Inside the elbow housing of a palletizing arm, a steel tube with a 210 mm bore, this part connects the housing to the hub that turns it. The hub stands on top: 102 mm across, with a 50 mm spigot that reaches 8 mm down and eight M10 screws on an 84 mm circle, put in from below. The joint carries about 1.0 kNm of tilt and 1.0 kNm of drive torque, reversed many times an hour. The hub's seat must end up square to the elbow's axis although the part sits in a weldment. Every arm has one, and 120 arms are built a year.

The shape is a disc that fills the housing's bore: 210 mm across, laser-cut from 20 mm mild steel and welded in round its edge.

Welding will tilt and warp it, so the seat is milled afterwards: a recess 104 mm wide and 1 mm deep, just larger than the hub, with the 50 mm spigot bore cut in the same set-up. That makes face and centre true to each other.

Eight plain 11 mm holes take the screws. Tilt loads the worst one with 4 × 1,000/(8 × 0.084) = 6 kN, small against the 45 kN or so that an M10 of class 12.9 is tightened to. Torque is held by friction: 1,000/(8 × 0.042) = 3.0 kN a screw, against about 5.4 kN at a coefficient of 0.12. The spigot only centres.

After milling, 19 mm remain under the hub, a stiff base for the screw heads and deeper than the spigot.

CAD program (FreeCAD, mm):

```python
"""Lower deck."""

import FreeCAD as App
import Part
from FreeCAD import Vector
from math import cos, radians, sin


def polar(r, angle):
    return r * cos(radians(angle)), r * sin(radians(angle))


def circle(d, count, start=0):
    return [polar(d / 2, start + 360 * k / count) for k in range(count)]


CLEAR = {4: 4.5, 5: 5.5, 6: 6.6, 8: 9, 10: 11, 12: 13.5, 16: 17.5}
LEAD_IN = 0.5  # chamfer on seats and spigots
FACING = 1  # a seat is cut this deep into a welded deck
DRUM_D = 230
DRUM_T = 10
DRUM_DECK_T = 20
HUB_HOLES = circle(84, 8, 22.5)
HUB_D = 102
HUB_PILOT = 50


def seat(d, mouth, floor):
    """A bore with a lead-in at its mouth."""
    bore = Part.makeCylinder(d / 2, mouth - floor, Vector(0, 0, floor))
    lead_in = Part.makeCone(d / 2 + LEAD_IN, d / 2, LEAD_IN, Vector(0, 0, mouth), Vector(0, 0, -1))
    return bore.fuse(lead_in)


DRUM_BORE = DRUM_D - 2 * DRUM_T
HUB_SEAT = HUB_D + 2

deck = Part.makeCylinder(DRUM_BORE / 2, DRUM_DECK_T)
deck = deck.cut(Part.makeCylinder(HUB_SEAT / 2, FACING, Vector(0, 0, DRUM_DECK_T - FACING)))
deck = deck.cut(seat(HUB_PILOT, DRUM_DECK_T - FACING, 0))
for x, y in HUB_HOLES:
    deck = deck.cut(Part.makeCylinder(CLEAR[10] / 2, DRUM_DECK_T, Vector(x, y, 0)))

result = deck.removeSplitter()
Part.show(result)
```
